Steel columns carry a travelling robot, and each column end needs stiffeners between its 200 mm wide faces and the end plate. Four serve each end, two per face, 62 mm either side of the face's middle. From the column's face the top plate runs out 120 mm and the foot plate 200 mm. Screws pull on the top plate 65 mm from the face, anchors on the foot plate 150 mm from it. One shape should suit both ends. The column's end moment is 8 kN·m, which puts up to 9.3 kN on one stiffener at the top and 6.7 kN at the foot. Column and plate are already welded together in the corner. We need 640 a year.

With 640 a year and one shape for both ends, this should be a flat blank that is cut and welded with no further work: 12 mm S235 plate, laser-cut.

The top plate sets the foot's length. 112 mm out of 120 leaves 8 mm to carry the weld round the end. Up the column it runs 200 mm, since the moment is largest at the column's face. The foot gives the worse case there: 6.7 kN × 150 mm on the 12 × 190 mm that is left at the column's face is about 14 MPa. That is low, but the piece is there to keep the plate from flexing.

The outer edge slopes, as the moment falls toward the tip. Both tips end 16 mm blunt, because a sharp point would burn away in welding. The inner corner is cut off by 10 mm, so that the piece clears the weld already lying there.

The part in OpenSCAD (millimetres):

```openscad
// Long gusset.

$fn = 96;

GUSSET_PLATE = 12;
LONG_GUSSET = [112, 200];

width = LONG_GUSSET[0];
height = LONG_GUSSET[1];

linear_extrude(GUSSET_PLATE)
    polygon([[10, 0], [width, 0], [width, 16], [16, height], [0, height], [0, 10]]);
```
